An operator lowers a 45 N wafer cassette by hand into an open nest. This left rail leads one row of its feet to their place and carries them, 150 nests a year.

Datum: middle plane, hinge axis and cross plate's top, nest upright, front towards the door. The cassette arrives from behind.

- Feet: ledge 7 mm in front of the axis, inner edge 59 mm left, wall 67.5 mm left.
- Sill roller: continues the ledge below, up to 14 mm high.
- Bracket: 3.5 mm wall against the rail at 87.5 mm left; holes 14 mm behind, 30 and 110 mm up. Its tab supports the rail from the front, 4 mm behind the axis, 74.5 to 87.5 mm left, 76 to 104 mm up.
- Hood: leg 12 mm in front, slots 70.5 mm left, 183 and 196 mm up; underside at least 212 mm up.

Load 72 N with a hand's push. Vacuum, alcohol; no paint.

The feet slide down this rail at every loading, so its face must be smooth, hard and closed. I mill it from 6061-T6 and nickel plate it.

The wall leans out in two flats, from 67.5 mm at the ledge to 86.5 mm at the mouth. That catches a foot up to 19 mm off to the side, and flat facets can be cut on an angle plate. The ledge is 8.5 mm wide and 5 mm thick. The rail is 185 mm long and starts 4 mm above the sill roller.

A step at the front takes the bracket's tab. It leaves a web of 2.5 mm, the thinnest place between ledge and bracket. If only the tab's 28 mm of length carried the load, the web would see 72 × 9.5 / 29 mm³ = 24 MPa.

The side holes stop 2 mm short of the sliding face, as a through hole would open where the feet run. Each has a 1.5 mm vent to the front, clear of the tab.

The part in build123d (millimetres):

```python
"""Left rail. Its foot is at z = 0, 18 mm above the cross plate's top. +Y is the front, so RAIL_BACK is the face under the hood's leg."""

from math import radians, tan
from build123d import *

X = Vector(1, 0, 0)
Y = Vector(0, 1, 0)
LEFT, RIGHT = SIDES = (-1, 1)
FROM_FOOT = (Align.CENTER, Align.CENTER, Align.MIN)
PITCH = {3: 0.5, 4: 0.7, 5: 0.8, 6: 1}
RAIL_IN = 59
RAIL_OUT = 87.5
RAIL_BACK = 12
RAIL_STEP = (74, -4)
RAIL_LENGTH = 185
RAIL_WALL = [(67.5, 7), (75.5, -16), (86.5, -33)]  # ledge and flare for a SEMI E1 cassette
RAIL_SCREWS, RAIL_VENT_X = [(-14, 12), (-14, 92)], 78
RAIL_HOLE_X, RAIL_SPARES, HOOD_SCREWS = 70.5, (4, 17.5), (165, 178)
BRACKET_T = 3.5


def outline(corners, mode=Mode.ADD):
    """Adds a polygon to the sketch, rounded at the corners that have a radius."""
    with BuildSketch() as shape:
        area = sum(a[0] * b[1] - a[1] * b[0] for a, b in zip(corners, corners[1:] + corners[:1]))
        Polygon(*[c[:2] for c in corners[::1 if area > 0 else -1]], align=None)
        for u, v, radius in (c for c in corners if len(c) == 3):
            fillet(shape.vertices().sort_by_distance((u, v))[0], radius)
    add(shape.sketch, mode=mode)


def holes(mouths, way, d, depth, sink=0):
    """Holes that run from their mouths along way, countersunk to the diameter sink."""
    with Locations(*[Plane(mouth, z_dir=way) for mouth in mouths]):
        Cylinder(d / 2, depth, align=FROM_FOOT, mode=Mode.SUBTRACT)
        if sink:
            Cone(sink / 2, d / 2, (sink - d) / 2, align=FROM_FOOT, mode=Mode.SUBTRACT)


def drill_points(floors, way, d, angle=118):
    with Locations(*[Plane(floor, z_dir=way) for floor in floors]):
        Cone(d / 2, 0, d / 2 / tan(radians(angle / 2)), align=FROM_FOOT, mode=Mode.SUBTRACT)


def tapped(mouths, way, d, screw_depth, point=False):
    """Blind threads, with room for the tap's lead and the drill beyond it."""
    drill, depth = d - PITCH[d], screw_depth + 3.2 * PITCH[d]
    holes(mouths, way, d, screw_depth + 1.6 * PITCH[d])
    holes(mouths, way, drill, depth)
    if point:
        drill_points([Vector(mouth) + way * depth for mouth in mouths], way, drill)


def handed(part, side):
    return part if side == RIGHT else mirror(part, Plane.YZ)


side = LEFT

with BuildPart() as rail:
    with BuildSketch():
        outline([(RAIL_IN, RAIL_BACK), (RAIL_IN, RAIL_WALL[0][1]), *RAIL_WALL, (RAIL_OUT, RAIL_WALL[-1][1]),
                 (RAIL_OUT, RAIL_STEP[1]), RAIL_STEP, (RAIL_STEP[0], RAIL_BACK)])
    extrude(amount=RAIL_LENGTH)
    tapped([(RAIL_OUT, y, z) for y, z in RAIL_SCREWS], -X, 3, 12 - BRACKET_T)
    for y, z in RAIL_SCREWS:
        holes([(RAIL_VENT_X, RAIL_STEP[1], z)], -Y, 1.5, RAIL_STEP[1] - y)
    tapped([(RAIL_HOLE_X, RAIL_BACK, z) for z in RAIL_SPARES + HOOD_SCREWS], -Y, 3, 5.5)

result = handed(rail.part, side)
```
